- Locks a robot's water tank, which slides in forwards. It clicks in by itself, and a finger from behind presses it down to release. Datum: floor under the robot's centre; y rearward.
- Tank pocket, open to the rear: floor z 36.8, front wall y 163.8. It is 33.6 mm wide up to y 169.2, then 29.6 between two lips.
- A cover at z 58 closes the pocket's top forward of y 168.2.
- Robot's shell: lower edge z 65, inner face at radius 172.7. The latch must catch inside it.
- Robot's inner roof, ahead of the hook: z 62.5 to 65.5, ends at radius 168.
- Spring: 4.6 mm outside, upright on the pocket floor at x 0, y 168.45; 19.4 long when locked.
- Tank's outer face: radius 175.6.
- Load: 45 N backward, if someone lifts the robot by its tank.
- Wet hands, daily use. 300,000 a year.

Acetal slides on the tank's plastic without grease and doesn't mind water, so the latch is a plain moulded slider.

Its body is 29 mm wide, with wings to 33 mm that run ahead of the pocket's lips and keep it from falling out. The cover stops it at the top, and 3.5 mm of travel remain below.

The hook rises in front of the shell's inner face, to z 67, so it catches by 2 mm. Its top slopes at 35 degrees from z 64.5, just under the shell's edge. Pushing the tank in therefore presses the latch down. At 45 N, 8 mm above its root, a section 27 by 3.5 mm sees about 7 MPa. Below it the body is hollow: if its 1.8 mm roof took those 360 N mm alone, it would see 25 MPa, still under half of acetal's yield.

A ledge 3 mm thick reaches back to y 175 for the finger, still within the tank's outline.

Three rooms are cored from below, leaving walls of about 1.6 mm, and 3.5 at the wings. The middle one guides the spring, whose seat at z 56.2 gives it the 19.4 mm.

The model, in FreeCAD:

```python
"""Tank latch. A finger pushes its ledge down; its hook stands inside the shell's rear edge."""

import math
import FreeCAD as App
import Part
from FreeCAD import Vector

R = 176.5                       # the robot's radius; here only a bound beyond the hook's back
TANK_TOP = 58
TANK_BAND = 65                  # lower edge of the shell over the tank
TANK_LATCH_FLOOR, TANK_LATCH_TRAVEL = 36.8, 3.5
TANK_HOOK_Y, TANK_HOOK_R, TANK_CATCH, TANK_LEAD_IN = 168.4, 172.45, 2, 35      # the hook's front, its back, its depth of catch and its ramp


def sin(a): return math.sin(math.radians(a))


def cos(a): return math.cos(math.radians(a))


def polar(r, a, centre=(0, 0)):
    return centre[0] + r * cos(a), centre[1] + r * sin(a)


def inset(height, draft):
    """How far a drafted side moves inwards over a height."""
    return height * math.tan(math.radians(draft))


def poly(z, *corners):
    """A closed wire at level z; a third number rounds that corner, which must be square."""
    points = [Vector(c[0], c[1], z) for c in corners]
    edges, ends = [], []
    for i, corner in enumerate(corners):
        point, r = points[i], corner[2] if len(corner) == 3 else 0
        if r > 0:
            back = (points[i - 1] - point).normalize()
            ahead = (points[(i + 1) % len(points)] - point).normalize()
            diagonal = back + ahead
            middle = point + diagonal * (r - r / diagonal.Length)
            ends.append((point + back * r, middle, point + ahead * r))
        else:
            ends.append((point, None, point))
    for i, (start, middle, end) in enumerate(ends):
        if middle is not None:
            edges.append(Part.Arc(start, middle, end).toShape())
        edges.append(Part.LineSegment(end, ends[(i + 1) % len(ends)][0]).toShape())
    return Part.Wire(edges)


def rect(x0, x1, y0, y1, z, r=0):
    return poly(z, (x0, y0, r), (x1, y0, r), (x1, y1, r), (x0, y1, r))


def prism(x0, x1, y0, y1, r, a, b, draft):
    """The rectangle drawn from level a to level b, narrowing by draft."""
    d = inset(b - a, draft)
    return Part.makeLoft([rect(x0, x1, y0, y1, a, r),
                          rect(x0 + d, x1 - d, y0 + d, y1 - d, b, max(r - d, 0))], True, True)


def coved(x0, x1, y0, y1, corner, a, b, r, draft):
    """A prism whose edges at level b are rounded: the room of a pocket with a radius in its corners."""
    body = prism(x0, x1, y0, y1, corner, a, b, draft)
    return body.makeFillet(r, [e for e in body.Edges if abs(e.CenterOfMass.z - b) < 0.01])


def latch_outline(z, d):
    """The latch's body with its two side wings, drawn in by d."""
    return poly(z, (-16.5 + d, 164.05 + d), (16.5 - d, 164.05 + d), (16.5 - d, 169.1 - d), (14.5 - d, 169.1 - d),
                (14.5 - d, 172.9 - d, 1 - d), (-14.5 + d, 172.9 - d, 1 - d),
                (-14.5 + d, 169.1 - d), (-16.5 + d, 169.1 - d))


bottom, top, tip = TANK_LATCH_FLOOR + TANK_LATCH_TRAVEL, TANK_TOP, TANK_BAND + TANK_CATCH
low, high = (polar(reach, TANK_LEAD_IN, (TANK_HOOK_Y, TANK_BAND - 0.5)) for reach in (-1, 6))

body = Part.makeLoft([latch_outline(bottom, 0), latch_outline(top, inset(top - bottom, 0.5))], True, True)
ledge = Part.Face(rect(-14.4, 14.4, 170, 175, bottom, 1.5)).extrude(Vector(0, 0, 3))

hook = prism(-13.5, 13.5, TANK_HOOK_Y, R, 0, top, tip, 0.5)
hook = hook.common(Part.makeCone(TANK_HOOK_R, TANK_HOOK_R - inset(tip - top, 0.5), tip - top, Vector(0, 0, top)))
ramp = [Vector(-15, y, z) for y, z in ((low[0], top), low, high, (high[0], top))]
hook = hook.common(Part.Face(Part.makePolygon(ramp + ramp[:1])).extrude(Vector(30, 0, 0)))

latch = body.multiFuse([ledge, hook]).removeSplitter()
pockets = [coved(x0, x1, 165.7, 171.2, 1.2, bottom, top - 1.8, 0.9, 0.5) for x0, x1 in ((4.5, 13), (-13, -4.5))]
pockets.append(coved(-2.9, 2.9, 165.7, 171.2, 1.2, bottom, top - 1.8, 0.3, 0.5))      # the spring seats against its roof

result = latch.cut(pockets)
Part.show(result)
```
